A robot's wrist is a fork that nods 90° each way. One side and the end wall are a single nylon piece; this part is the other side, and guides the fork on a fixed pivot.

1. Datum: the nodding axis, x towards the claw.
2. On the axis it holds a ball bearing, 13 mm outside diameter and 5 mm wide, with a 15 x 1.1 mm flange on the outside.
3. An angle sensor sits over the bearing, with ears for M3 screws at x = ±12, each ear rounded to 3.5 mm radius.
4. The end wall's edge, from x = 67 to 80 and 28 mm wide, lies against its inner face. M3 threaded inserts sit there at x = 73.5, y = ±7.
5. A sideways push on the claw loads the bearing with 120 N along x.
6. It must come off to free the wrist.

Five a year, dry rooms.

This side comes off on its own, so it is a plain plate with two screws. I cut it by laser from 3 mm 5052. Aluminium suits the bearing better than nylon would, because the seat keeps its size.

The width follows the end wall, 28 mm. That leaves 7.5 mm of metal on each side of the bearing, and 120 N over that section is under 3 MPa. The length runs from 18 mm behind the axis, which covers the sensor's rear ear at 15.5 mm, to the end wall's outer face at x = 80.

The bearing's hole is reamed to 13.04 mm, for retaining compound, with a small lead-in on the side where the bearing enters. Two holes at x = ±12 are tapped M3 for the sensor, so no nuts stand inside the fork. The two screws into the inserts have 3.4 mm holes, which let the bearing settle on its pivot before they are tightened.

CAD program (CadQuery, mm):

```python
"""Yoke cheek."""

import cadquery as cq

SHEET = 3  # thickness of the plate
CLEAR = {3: 3.4, 4: 4.5, 5: 5.5}  # clearance holes, by thread
BOND = 0.04  # play of a bearing's seat, for retaining compound
LEAD_IN = 0.3  # chamfer at the mouth of a bore or seat, and on a shaft's end
IDLER_D = 13
POT_SCREW = 12
POT_SCREWS = [(s * POT_SCREW, 0) for s in (-1, 1)]
YOKE_W = 28
YOKE_WALL = 67
YOKE_END = 80
YOKE_SCREW = 7
WRIST_HEEL = 18

IDLER_SEAT = IDLER_D + BOND
YOKE_SCREWS = [((YOKE_WALL + YOKE_END) / 2, s * YOKE_SCREW) for s in (-1, 1)]

result = (
    cq.Workplane("XY")
    .center((YOKE_END - WRIST_HEEL) / 2, 0)
    .rect(YOKE_END + WRIST_HEEL, YOKE_W)
    .extrude(SHEET)
    .edges("|Z")
    .fillet(1.5)
    .faces(">Z")
    .workplane(origin=(0, 0, 0))
    .hole(IDLER_SEAT)
    .pushPoints(POT_SCREWS)
    .hole(3)
    .pushPoints(YOKE_SCREWS)
    .hole(CLEAR[3])
    .faces("<Z")
    .edges(cq.selectors.RadiusNthSelector(-1))
    .chamfer(LEAD_IN)
)
```
